Inside a robot's wrist, this shaft passes up to 34 N m at 1,340 rpm from a splined coupling to a 20-tooth mitre gear, turning within a hollow shaft that has a speed of its own. Distances run from the point where the mitre gears' cones meet: the gear's hub, bore 14.98 mm (15 P6) with a 5 mm keyway, lies from 17 to 44, a needle thrust bearing from 44 to 48, needle rollers for a 15 mm track at 49 to 61 and 241 to 254, and a loose 1 mm washer just past the hollow shaft's end at 254. The coupling starts at 264 and has an internal involute spline, module 0.5 with 28 teeth and a 20° pressure angle, up to 287; it must slide as the forearm warms. It runs in grease; 1,500 a year.

The needle rollers have no inner rings, so the shaft itself is their track and needs a hard skin. I turn it from 16MnCr5, case-harden it and grind the journals.

It runs from 14 to 285 mm at 15 mm diameter. The gear's seat is 0.01 mm larger, which is 0.03 mm over the hub's bore, for a shrink fit, with a seat for a 5 × 5 × 25 key. A circlip groove at the gear's front keeps the hub on. The hub's back pushes on the thrust bearing, so the shaft needs no shoulder. A second groove, just past 255, holds the loose washer.

The last 20 mm carry the spline, hobbed to 14.8 mm outside so that the needle rollers and the washer slide over it. It ends 2 mm short of the coupling's toothed length and is free to slide. The hob needs a run-out, so there is a neck 12.5 mm across and 6 mm long. At 34 N m its shear stress is 16 × 34,000 / (π × 12.5³) = 89 MPa.

CAD program (FreeCAD, mm):

```python
"""J6 stub shaft."""

import math
import FreeCAD as App
import Part
from FreeCAD import Vector

BEARING_PRESS = 0.01  # added to the gear's seat (k5)
LEAD = 0.5  # lead-in chamfer
KEY_W, KEY_H, KEY_LENGTH, KEY_SUNK = 5, 5, 25, 3  # DIN 6885 A; sunk: depth in the shaft
CIRCLIPS = {15: (14.3, 1, 1.1)}  # DIN 471: groove, ring thickness, groove width


def hub_seat(d):
    return round(d + BEARING_PRESS, 2)


def polar(r, angle, z=0):
    return Vector(r * math.cos(math.radians(angle)), r * math.sin(math.radians(angle)), z)


def drum(r, z0, z1, bore):
    outside = Part.makeCylinder(r, z1 - z0, Vector(0, 0, z0))
    return outside.cut(Part.makeCylinder(bore / 2, z1 - z0 + 2, Vector(0, 0, z0 - 1)))


def key_seat(d, z):
    x, r, half = d / 2 - KEY_SUNK, KEY_W / 2, KEY_LENGTH / 2
    low, high = z - half + r, z + half - r
    edges = [
        Part.LineSegment(Vector(x, r, low), Vector(x, r, high)).toShape(),
        Part.Arc(Vector(x, r, high), Vector(x, 0, z + half), Vector(x, -r, high)).toShape(),
        Part.LineSegment(Vector(x, -r, high), Vector(x, -r, low)).toShape(),
        Part.Arc(Vector(x, -r, low), Vector(x, 0, z - half), Vector(x, r, low)).toShape(),
    ]
    return Part.Face(Part.Wire(edges)).extrude(Vector(KEY_H, 0, 0))


def clip_groove(d, z, way):
    """Each groove is (shaft, the face that its ring holds, the way from there to the ring)."""
    z0, z1 = sorted((z, z + way * CIRCLIPS[d][2]))
    return drum(d / 2 + 1, z0, z1, CIRCLIPS[d][0])


PRESSURE_ANGLE = 20


def tooth_half_angle(module, teeth, r, backlash):
    """Half an involute tooth's thickness at radius r, in degrees."""
    pressure = math.radians(PRESSURE_ANGLE)
    here = math.acos(min(1, module * teeth / 2 * math.cos(pressure) / r))
    return math.degrees((math.pi * module / 2 - backlash) / (module * teeth) + math.tan(pressure) - pressure - math.tan(here) + here)


def gear_sketch(module, teeth, backlash, z):
    pitch, step = module * teeth / 2, 360 / teeth
    radii = (pitch - 0.9 * module, pitch, pitch + module)
    root = pitch - 1.25 * module
    halves = [tooth_half_angle(module, teeth, r, backlash) for r in radii]
    foot = halves[0] + math.degrees(0.24 * module / root)
    edges = []
    for k in range(teeth):
        rising, falling = [
            [polar(r, k * step + way * a, z) for r, a in zip((root, *radii), (foot, *halves))]
            for way in (-1, 1)
        ]
        edges += [
            Part.LineSegment(rising[0], rising[1]).toShape(),
            Part.Arc(rising[1], rising[2], rising[3]).toShape(),
            Part.Arc(rising[3], polar(radii[2], k * step, z), falling[3]).toShape(),
            Part.Arc(falling[3], falling[2], falling[1]).toShape(),
            Part.LineSegment(falling[1], falling[0]).toShape(),
            Part.LineSegment(falling[0], polar(root, (k + 1) * step - foot, z)).toShape(),
        ]
    return Part.Face(Part.Wire(edges))


MITRE_FRONT, MITRE_BACK, MITRE_BORE = 17, 44, 15
J5_STUB_END, J6_STUB_END = 254, 285
SPLINE_MODULE, SPLINE_PLAY, SPLINE_NECK = 0.5, 0.03, 6  # the neck is the hob's run-out
SPLINE_TEETH, SPLINE_START = 28, J6_STUB_END - 20


def spline_d(height):
    """The diameter so many modules above the pitch circle."""
    return round(SPLINE_MODULE * (SPLINE_TEETH + 2 * height), 2)


start = MITRE_FRONT - 3
seat_r = hub_seat(MITRE_BORE) / 2
shaft_r = 15 / 2
spline_r = spline_d(0.8) / 2

profile = [
    (0, start),
    (seat_r - LEAD, start),
    (seat_r, start + LEAD),
    (seat_r, MITRE_BACK),
    (shaft_r, MITRE_BACK),
    (shaft_r, SPLINE_START),
    (spline_r, SPLINE_START),
    (spline_r, J6_STUB_END - LEAD),
    (spline_r - LEAD, J6_STUB_END),
    (0, J6_STUB_END),
    (0, start),
]
outline = Part.makePolygon([Vector(r, 0, z) for r, z in profile])
shaft = Part.Face(outline).revolve(Vector(0, 0, 0), Vector(0, 0, 1), 360)

shaft = shaft.cut(key_seat(MITRE_BORE, (MITRE_FRONT + MITRE_BACK) / 2))
shaft = shaft.cut(clip_groove(MITRE_BORE, MITRE_FRONT, -1))
shaft = shaft.cut(clip_groove(15, J5_STUB_END + 1.1, 1))
shaft = shaft.cut(drum(spline_d(2) / 2, SPLINE_START - SPLINE_NECK, SPLINE_START, spline_d(-1.5)))

spline_length = J6_STUB_END - SPLINE_START
gear = gear_sketch(SPLINE_MODULE, SPLINE_TEETH, SPLINE_PLAY, SPLINE_START).extrude(Vector(0, 0, spline_length))
spaces = Part.makeCylinder(spline_d(2) / 2, spline_length, Vector(0, 0, SPLINE_START)).cut(gear)
shaft = shaft.cut(spaces)

result = shaft.removeSplitter()
Part.show(result)
```
